Operators change the clogged nozzle of a small flux valve with their fingers. This part clamps the nozzle in its port. Heights run from the port's mouth.

- Port: PEEK, threaded 0.138-40 UNF (Ø3.505 mm, 0.635 mm pitch) to 3.8 mm deep.
- The part pushes on the flat back of a Ø2.75 mm plastic ferrule, first met 2.8 mm below the mouth. The ferrule beds in with use, so allow up to 1 mm more travel.
- The nozzle, a Ø1.27 mm tube, passes through the middle.
- Finger tightening gives about 60 N along the axis.
- The part may stand up to 5.5 mm above the mouth. Valves sit side by side at 6.35 mm pitch, and fingers reach in from front and back.
- It is wiped with isopropanol but carries no liquid.
- 3,000 a year are needed.

The nut stays outside the liquid, so free-cutting 303 stainless is enough. It is turned, knurled and threaded on the bar in one chucking.

The thread is 4.2 mm long. With 2.8 mm in the port, 1.4 mm remains above the mouth, which covers the 1 mm of bedding in. On that engagement 60 N puts less than 5 MPa of shear on the PEEK thread. A 0.4 mm chamfer starts the nut, and a relief groove, Ø2.7 × 0.5 mm, lets the threading tool run out before the head.

The head is Ø3.6 mm, barely wider than the thread, so 2.75 mm stays free between neighbouring nuts. It has 22 knurl grooves over 2.8 mm for grip, parted by two rings. Overall the nut is 7.5 mm long and stands 4.7 mm above the mouth.

The 1.35 mm bore clears the nozzle by 0.04 mm a side and leaves a flat end face to push the ferrule.

The model, in build123d:

```python
"""Nozzle nut. A hollow 0.138-40 UNF screw; two rings part its knurl into rows of teeth.

z = 0 is the end that pushes the ferrule, at first 2.8 below the port's mouth; +z points out of the port.
"""

from build123d import *

HEAD_EDGE = 0.2
THREAD_D = 3.505
NUT_D, NUT_L, KNURL_L = 3.6, 7.5, 2.8
NUT_TEETH, KNURL_DEPTH, KNURL_ROWS, RING_W, RING_DEPTH = 22, 0.1, 3, 0.4, 0.15
KNURL_RINGS = [NUT_L - row * KNURL_L / KNURL_ROWS for row in range(1, KNURL_ROWS)]
RELIEF_D, RELIEF_L = 2.7, 0.5  # the last turn of the thread is a relief groove
NUT_BORE = 1.35
UP = (Align.CENTER, Align.CENTER, Align.MIN)


def rims(part, d, *heights):
    """The round edges of diameter d at these heights."""
    return [edge for edge in part.edges().filter_by(GeomType.CIRCLE)
            if abs(edge.radius - d / 2) < 1e-4 and any(abs(edge.arc_center.Z - z) < 1e-4 for z in heights)]


def knurl(d, teeth, z, length):
    """The grooves of a straight knurl on diameter d, from z upward."""
    with BuildPart() as grooves:
        with BuildSketch(Plane.XY.offset(z)):
            with PolarLocations(d / 2, teeth):
                RegularPolygon(KNURL_DEPTH, 4)
        extrude(amount=length)
    return grooves.part


knurl_from = NUT_L - KNURL_L
with BuildPart() as nut:
    Cylinder(THREAD_D / 2, knurl_from - RELIEF_L, align=UP)
    chamfer(rims(nut, THREAD_D, 0), (THREAD_D - RELIEF_D) / 2)
    Cylinder(RELIEF_D / 2, knurl_from, align=UP)
    with Locations((0, 0, knurl_from)):
        Cylinder(NUT_D / 2, KNURL_L, align=UP)
    chamfer(rims(nut, NUT_D, NUT_L), HEAD_EDGE)
    with BuildSketch(Plane.XZ):
        with Locations(*[(NUT_D / 2, z) for z in KNURL_RINGS]):
            Rectangle(2 * RING_DEPTH, RING_W)
    revolve(mode=Mode.SUBTRACT)
    add(knurl(NUT_D, NUT_TEETH, knurl_from, KNURL_L), mode=Mode.SUBTRACT)
    Hole(NUT_BORE / 2)

result = nut.part
```
